This plate closes the middle of a robot's hull from below and carries its battery and circuit boards. The origin is at the plate's centre, x across, heights from the underside. The side plates stand at x 106 to 114 on both sides, with lower edges at a height of 2.5 mm and M3 threads at x 109, y -55, 0 and 55. Neighbouring skins begin at y 75.4 each way. The battery (74 x 130 x 72 mm, 1.45 kg) stands in the centre and must lift out upward. Four boards with M3 holes on 52 x 40 mm are centred at (75, -49), (75, 0), (75, 49) and (-75, 49), a fifth with holes on 52 x 89 at (-75, -24.5), all with undersides at 8 mm. The boards shed heat downward. The robot may rest its 320 N on the plate's middle. Five a year.

The plate is floor, chassis and heat sink in one, so I mill it from 4 mm 6061. A folded sheet would give the pressed-in board standoffs less to grip. It measures 228 x 150 mm. Along both sides the upper face is cut back to 2.5 mm over 8.3 mm, so the plate laps under the side plates while its underside stays flush with the neighbouring skins.

Resting on a stone, the full section sees 320 x 218 / 4 / 400 = 44 MPa, far below the alloy's yield.

All screws from below are countersunk, so nothing catches on rubble: six into the side plates, and eight for posts that fence the battery on all four sides and leave the way up free. Two M3 threads at y 69.5 on either side take the battery's strap. Twenty 4.2 mm holes hold the standoffs. Holes and outline are cut from outside in one set-up, then the plate is turned over for the rebates.

The part in FreeCAD (millimetres):

```python
"""Belly plate. Carries the battery and the boards."""

import FreeCAD as App
import Part
from FreeCAD import Vector

CLEAR = {2: 2.4, 3: 3.4, 4: 4.5, 5: 5.5, 6: 6.6}
SINK = {3: 6.8, 4: 9.1}  # countersinks for ISO 10642
HULL_W = 228
SHEET = 2.5
END_GAP = 0.3
WALL = 8
WALL_X = HULL_W / 2 - WALL  # inner face of a side plate
EDGE_X = WALL_X + 3  # line of the deck and floor screws
BELLY_SCREWS_Y = (-55, 0, 55)
BELLY_L = 150
BELLY_T = 4
FENCE = [(x * 40.5, y * 45) for x in (-1, 1) for y in (-1, 1)] + [(x * 22, y * 68.5) for x in (-1, 1) for y in (-1, 1)]
STRAP_SCREWS = 139
STANDOFF_D = 4.2
BOARD_X = 75
BOARD_INSET = 4
DRIVER, DRIVER_PITCH = (60, 48), 49
DRIVERS_AT = [(BOARD_X, k * DRIVER_PITCH) for k in (-1, 0, 1)] + [(-BOARD_X, DRIVER_PITCH)]
POWER_BOARD, POWER_BOARD_AT = (60, 97), (-BOARD_X, -DRIVER_PITCH / 2)


def grid(width, height, at=(0, 0)):
    return [(at[0] + x * width / 2, at[1] + y * height / 2) for x in (-1, 1) for y in (-1, 1)]


def board_holes(size, at=(0, 0)):
    return grid(size[0] - 2 * BOARD_INSET, size[1] - 2 * BOARD_INSET, at)


def drill(shape, points, d, depth):
    return shape.cut([Part.makeCylinder(d / 2, depth, Vector(x, y, 0)) for x, y in points])


def countersink(shape, points, d, depth):
    shape = drill(shape, points, CLEAR[d], depth)
    height = (SINK[d] - CLEAR[d]) / 2
    return shape.cut([Part.makeCone(SINK[d] / 2, CLEAR[d] / 2, height, Vector(x, y, 0)) for x, y in points])


BELLY_SCREWS = [(x * EDGE_X, y) for x in (-1, 1) for y in BELLY_SCREWS_Y]
BOARD_POSTS = [p for at in DRIVERS_AT for p in board_holes(DRIVER, at)] + board_holes(POWER_BOARD, POWER_BOARD_AT)

plate = Part.makeBox(HULL_W, BELLY_L, BELLY_T, Vector(-HULL_W / 2, -BELLY_L / 2, 0))
for side in (-1, 1):
    corner = Vector(side * HULL_W / 2 - WALL - END_GAP, -BELLY_L / 2, SHEET)
    plate = plate.cut(Part.makeBox(2 * (WALL + END_GAP), BELLY_L, BELLY_T, corner))
plate = countersink(plate, BELLY_SCREWS + FENCE, 3, BELLY_T)
plate = drill(plate, BOARD_POSTS, STANDOFF_D, BELLY_T)
plate = drill(plate, [(0, y * STRAP_SCREWS / 2) for y in (-1, 1)], 3, BELLY_T)

result = plate.removeSplitter()
Part.show(result)
```
